- Function: carries the jaw of a small bottle stand and sets its height.
- Datum: the bench, z = 0.
- Holder: bore 18 mm in diameter, from its floor at z = 33 to its mouth at z = 93. Thumbscrews bear on this part at z = 75 and z = 88.
- Jaw: underside at z = 123.5 in the normal setting, fixed by an M6 screw that reaches 9 mm down into this part.
- A collar with an 18 mm bore, 8 mm high, clamps just under the jaw.
- Adjustment: 8 mm up or down by hand, without rocking.
- Weight carried: about 3 N.
- One a year, for a dry room.

Sliding without rocking decides this part. It is turned from stainless 303 and ground to 17.95 mm, which leaves 0.05 mm of play in the holder and the collar. Being stainless, it needs no coating for the thumbscrews to scrape off.

The length is 80 mm. In the normal setting 49.5 mm stands in the holder, nearly three diameters. Its foot is then at z = 43.5, about 10 mm above the holder's floor. Raised by 8 mm, it still reaches well below both thumbscrews.

The top is tapped M6, 11 mm deep, so the jaw's screw can't bottom at 9 mm. A chamfer of 0.8 mm at the foot leads it into the bore.

The model, in CadQuery:

```python
"""Post. Origin at its foot, which stands 43.5 mm above the bench in the normal setting; z points up."""

import cadquery as cq

M6_DEPTH = 11
POST_D = 18
POST_PLAY = 0.05
POST_L = 80


def turned(*corners):
    """A half section (radius, z) to revolve about z."""
    return cq.Workplane("XZ").polyline(corners).close().revolve(360, (0, 0), (0, 1))


r = (POST_D - POST_PLAY) / 2
post = turned((0, 0), (r - 0.8, 0), (r, 0.8), (r, POST_L - 0.5), (r - 0.5, POST_L), (3, POST_L), (3, POST_L - M6_DEPTH),
              (2.5, POST_L - M6_DEPTH), (2.5, POST_L - M6_DEPTH - 3), (0, POST_L - M6_DEPTH - 4.5))

result = post
```
